A ball bearing sits in an aluminium hub and loses its grip there once the motor is warm. This part must hold its outer ring against the hub's shoulder, so that it neither shifts nor creeps round, up to about 90 °C.

Measured from the bearing's exposed face: the outer ring is 47 mm across and stands 0.2 mm proud of the hub. The bearing's seal and inner ring lie within a 40 mm circle and must not be touched. The hub has four M3 threads, 9.5 mm deep, at radius 28.5 mm, 90 degrees apart. The motor's potted winding begins 3.7 mm away, and nothing may rub on it.

The shaft pushes the bearing toward this part with up to 150 N. The part waits on the shaft before the bearing is pressed on, so it has to be a closed ring that passes a 79 mm bore. 12,000 a year.

The job is to press on the bearing and keep pressing as the aluminium grows. Over the bearing's 14 mm width the hub outgrows the steel by 14 × 11e-6 × 70 = 0.01 mm. The 0.2 mm by which the ring stands proud is far more than that. A flat plate screwed down over it bends and acts as a spring, by my estimate with about 4 kN, or 1 kN a screw.

It is a flat ring of S355, 2.5 mm thick and 66 mm across, blanked in one stroke and zinc plated. Steel gives the stiffness in that thickness. The 41 mm bore clears the bearing's seal and still bears on the outer ring.

With 3.7 mm to the winding, the plate leaves 1.2 mm. Cap heads 3 mm high would strike it, so the four holes are countersunk to 6.72 mm and the heads lie flush.

The model, in build123d:

```python
"""Clamp plate. It goes on the shaft before the bearing, whose seal and inner ring its bore leaves free.

The countersunk face, toward the winding, lies at z = 0; the face at z = CLAMP_T presses on the bearing.
"""

import math
from build123d import *

FRONT_SHOULDER_D = 41
POCKETS = 8
CLAMP_D = 66
CLAMP_T = 2.5
CLAMP_SCREW_R = 28.5
M3_CLEAR = 3.4
M3_SINK = 6.72


def polar(r, angle):
    return r * math.cos(math.radians(angle)), r * math.sin(math.radians(angle))


CLAMP_SCREWS = [polar(CLAMP_SCREW_R, 180 / POCKETS + 90 * k) for k in range(4)]


def from_behind(places, z):
    return [Location((x, y, z), (180, 0, 0)) for x, y in places]


with BuildPart() as plate:
    with BuildSketch():
        Circle(CLAMP_D / 2)
        Circle(FRONT_SHOULDER_D / 2, mode=Mode.SUBTRACT)
    extrude(amount=CLAMP_T)
    with Locations(*from_behind(CLAMP_SCREWS, 0)):
        CounterSinkHole(M3_CLEAR / 2, M3_SINK / 2, counter_sink_angle=90)

result = plate.part
```
